The robot's rear bumper is folded from one 3 mm blank of aluminium 5052. Its upright band is 26 mm high and turns by 14° at each of two corners, where the blank leaves a 4 mm slit. Design the piece that bridges this slit from behind, so that the side part of the band can't give way at the corner.

Datum: the band's top crease at the corner. The fold into the sloping top ends 4.4 mm below it, and the band's lower edge is at 26 mm. The middle part of the band is free for 50 mm from the corner, the side part for 100 mm. The outside must stay clear for a rubber strip. A push of up to 940 N can land on the side part; the sloping top carries its bending. The joint is permanent and lives outdoors. There are two corners on each robot, so 400 a year.

A short strip with one 14° bend follows both inner faces of the band. I use 3 mm 5052, like the bumper, so that it can be welded in, and cut and bend it from sheet.

It is 16 mm high. Its top lies 7 mm below the crease, which clears the fold, and its foot stays 3 mm above the band's lower edge, which leaves a ledge for the weld. Each leg is 16 mm long, enough to reach well past the slit.

If the whole push crossed the slit here, the shear would be 940 / (16 x 3) = 20 MPa. The strip isn't meant to work as a bending bracket.

Top and bottom are alike, so the same piece fits the other corner upside down.

CAD program (CadQuery, mm):

```python
"""Rear splice. The band's top crease at the corner lies at (156, -462, 198); z is up, and the band's outside looks to -y."""

from math import atan2, tan
import cadquery as cq

X, Y, Z = cq.Vector(1, 0, 0), cq.Vector(0, 1, 0), cq.Vector(0, 0, 1)
SHEET = 3
REAR_BUMPER = dict(corner=(156, 462), tip=(275, 432), z=198, band=26)
SPLICE_LEG, SPLICE_MARGIN = 16, (3, 7)  # behind the mitres of the band: leg, room below and above


def bumper_edge(b):
    """Corner of the left half of a bumper's edge, the way along the side facet, and the way out of it."""
    corner, tip = (cq.Vector(x, -y, 0) for x, y in (b["corner"], b["tip"]))
    along = (tip - corner).normalized()
    return corner, along, along.cross(Z)


def splice_ends(b):
    return b["z"] - b["band"] + SPLICE_MARGIN[0], b["z"] - SPLICE_MARGIN[1]


def bumper_splice(b):
    """Welded behind the slit at one corner of the band, so that the side part is held below the fold too."""
    (corner, along, outward), (low, high) = bumper_edge(b), splice_ends(b)
    mitre = SHEET * tan(atan2(along.y, along.x) / 2)
    outer = corner + cq.Vector(-mitre, SHEET, 0)
    inner = outer + cq.Vector(-mitre, SHEET, 0)
    back, side = outer - X * SPLICE_LEG, outer + along * SPLICE_LEG
    middle = Z * ((low + high) / 2)
    return (
        cq.Workplane("XY", origin=(0, 0, low))
        .polyline([back, outer, side, side - outward * SHEET, inner, back + Y * SHEET])
        .close()
        .extrude(high - low)
        # bent at an inner radius of one sheet thickness
        .edges(cq.selectors.NearestToPointSelector((outer + middle).toTuple()))
        .fillet(2 * SHEET)
        .edges(cq.selectors.NearestToPointSelector((inner + middle).toTuple()))
        .fillet(SHEET)
    )


result = bumper_splice(REAR_BUMPER)
```
